- Stores and releases a closing spring: half a turn by hand, half a turn by the spring.
- Datum: outer face of the inner cage plate; toward the operator positive, mm.
- Spring crank, welded on: −21 to −11, 25.1 bore. The spring pulls at −58 with up to 2.9 kN.
- Ball bearing 6205, 25 bore: −10 to +5.
- Cam: 15.5 to 25.5, 21 mm square hole for a 25 mm round.
- Spacer sleeve, 20.25 bore: 25.5 to 77.7.
- Bush, 20 bore: 78 to 89.5.
- Ratchet wheel and drive arm: 90 to 107, 15 mm square holes, clamped by an M8 bolt and washer.
- All squares align with the crank's throw.
- Peak charging torque: about 73 N·m.
- Indoors; 2,000 a year.

The spring pulls well outside the bearings, so bending sizes its round part. With 55.5 mm of overhang and 86.3 mm between supports, the bush takes 2,900 × 55.5/86.3 = 1.87 kN. Bending is worst at the step to 19.94 mm beside the cam: 1,870 × 58.3/778 = 140 MPa. S355 carries that, and it welds to the crank without special care.

That weld has room on one side only: the bearing is 1 mm from the crank on the other. Here the shaft ends flush with the crank, and with a plain 0.5 mm chamfer the seam would be only that deep and see 2,900 × 37/(π × 12.5² × 0.5) = 437 MPa, more than S355 bears. This end therefore has a 5 mm × 45° chamfer, which is filled with weld all round; that brings the stress down to 44 MPa.

The first 46.5 mm is 25.01 mm in diameter, a press fit in the bearing. A 21 mm square milled on its end drives the cam, and the start of the flats gives the cam a shoulder.

The remaining 81 mm runs in the bush. It ends in a 15 mm square, 16.5 mm long, for wheel and arm. At 73 N·m its torsional stress is about 73,000/(0.208 × 15³) = 104 MPa, as hard on the steel as about 180 MPa of tension. That makes the square the weakest section, and S355 carries it too. The square stops 0.5 mm short of the washer's seat, so the M8 bolt clamps both pieces. Its thread is tapped 17 mm deep.

The model, in build123d:

```python
"""Camshaft.

z = 0 is the end in the spring crank, at -21 from the brief's datum; z runs toward the operator.
The constants ending in _Y are places in the whole switch, where the datum lies at -310 and the operator is toward -y.
"""

from build123d import *

UP = (Align.CENTER, Align.CENTER, Align.MIN)
CUT = Mode.SUBTRACT
RUN = 0.06
EDGE = 0.5
WELD_EDGE = 5  # filled with weld all round, it holds the spring crank
SHAFT_D = 25
ARM_T = 10
CAM_SQUARE = 21
SQUARE = 15
MID_Y = -325.5
RATCHET_Y = -400
CAMSHAFT_Y = -289
END_TAP = {"tap": 8, "depth": 17}
CAMSHAFT_STEPS = [(SHAFT_D + 0.01, CAMSHAFT_Y - MID_Y + ARM_T), (20 - RUN, 81)]  # k6 for its ball bearing


def outline(*corners, mode=Mode.ADD):
    """Draws a polygon in the open sketch; a corner's third number is its radius."""
    with BuildSketch() as shape:
        turning = sum(a[0] * b[1] - a[1] * b[0] for a, b in zip(corners, corners[1:] + corners[:1]))
        Polygon(*[c[:2] for c in corners][:: 1 if turning > 0 else -1], align=None)
        for x, y, radius in (c for c in corners if len(c) == 3):
            fillet(shape.vertices().sort_by_distance((x, y, 0))[0], radius)
    add(shape.sketch, mode=mode)


def drill(d, at, way, depth):
    with Locations(Plane(at, z_dir=way)):
        Cylinder(d / 2, depth, align=UP, mode=CUT)


def profile(steps, edges=(EDGE, EDGE)):
    """The outside of a stepped shaft as (radius, z), with a chamfer at each end."""
    points, z = [], 0
    for d, length in steps:
        points += [(d / 2, z), (d / 2, z + length)]
        z += length
    (first, _), (last, _), (a, b) = points[0], points[-1], edges
    return [(first - a, 0), (first, a), *points[1:-1], (last, z - b), (last - b, z)]


def length(steps):
    return sum(step[1] for step in steps)


def revolved(points, bore=0, mode=Mode.ADD):
    with BuildSketch(Plane.XZ.rotated((0, 0, 180))) as half:
        outline((bore / 2, points[0][1]), *points, (bore / 2, points[-1][1]))
    revolve(half.sketch, Axis.Z, mode=mode)


def end_hole(steps, tap, depth):
    return tap, (0, 0, length(steps)), (0, 0, -1), depth


CAMSHAFT_FLATS = [(CAM_SQUARE, 4, CAMSHAFT_Y - MID_Y, CAMSHAFT_Y - MID_Y + 20), (SQUARE, 4, CAMSHAFT_Y - RATCHET_Y, length(CAMSHAFT_STEPS))]
steps = CAMSHAFT_STEPS
bore = 0
flats = CAMSHAFT_FLATS
drilled = [end_hole(CAMSHAFT_STEPS, **END_TAP)]
edges = (WELD_EDGE, EDGE)

with BuildPart() as piece:
    revolved(profile(steps, edges), bore)
    for across, count, z0, z1 in flats:
        with Locations((0, 0, z0)), PolarLocations(across / 2 + 20, count):
            Box(40, 60, z1 - z0, align=UP, mode=CUT)
    for hole in drilled:
        drill(*hole)

result = piece.part
```
